Small job: the fastener that pins each arm to the shoulder of a wooden toy robot. Each robot has two, so 100,000 a year.

It goes in from the front by thumb, through the arm and then through a beam behind it. Both are 2.5 mm thick and lie against each other. Each has an upright slot, 5 mm high and 2.65 mm wide, and the two slots line up. Measure from the arm's front face at the slot's centre.

The arm weighs about 0.5 g and hangs at a fixed angle, so it must neither turn nor slide off forward. No glue or tools. The part stays visible, and a child should be able to pull it out again.

Keep whatever stands in front of the arm within 7.5 mm, level with the robot's chest, and within the arm's round root of 5.5 mm radius as seen from the front.

A flat key stops the arm turning simply by filling a rectangular slot. I cut it by laser from 2.5 mm plywood, edge-on to the viewer.

Its tab is 5.1 mm wide, 0.1 mm over the slots' height, so it grips both pieces by its cut edges. It is 5 mm long: through arm and beam, and flush behind. The end has 0.3 mm lead-ins so that it finds the second slot after the first.

The head is a half disc of 4.7 mm radius. Its straight edge gives a shoulder of 2.15 mm above and below the tab, which rests on the arm and keeps it from coming forward. The round side gives the thumb something to press and fingers something to pull. It stands 4.7 mm out, well behind the chest's front, and stays inside the outline of the arm's root.

CAD program (CadQuery, mm):

```python
"""Shoulder key, drawn lying flat: y = 0 is the arm's front face, +y runs back through the slots, and the slot's centre is at x = 0, z = PLY / 2."""

import cadquery as cq

PLY = 2.5
GRIP = 0.1  # tab over slot, with the kerf set by a trial cut in each lot of sheet
LEAD = 0.3  # lead-in at the tab's end
KEY_R, KEY_TAB = 4.7, 5


def tab(width, length=PLY):
    """A tab for a slot of that width; it stands on the origin and points along +y."""
    half = (width + GRIP) / 2
    return (
        cq.Workplane("XY")
        .polyline([(-half, 0), (half, 0), (half, length - LEAD), (half - LEAD, length), (LEAD - half, length), (-half, length - LEAD)])
        .close()
    )


key = (
    cq.Workplane("XY")
    .moveTo(-KEY_R, 0)
    .threePointArc((0, -KEY_R), (KEY_R, 0))
    .close()
    .extrude(PLY)
    .union(tab(KEY_TAB, 2 * PLY).extrude(PLY))
)

result = key
```
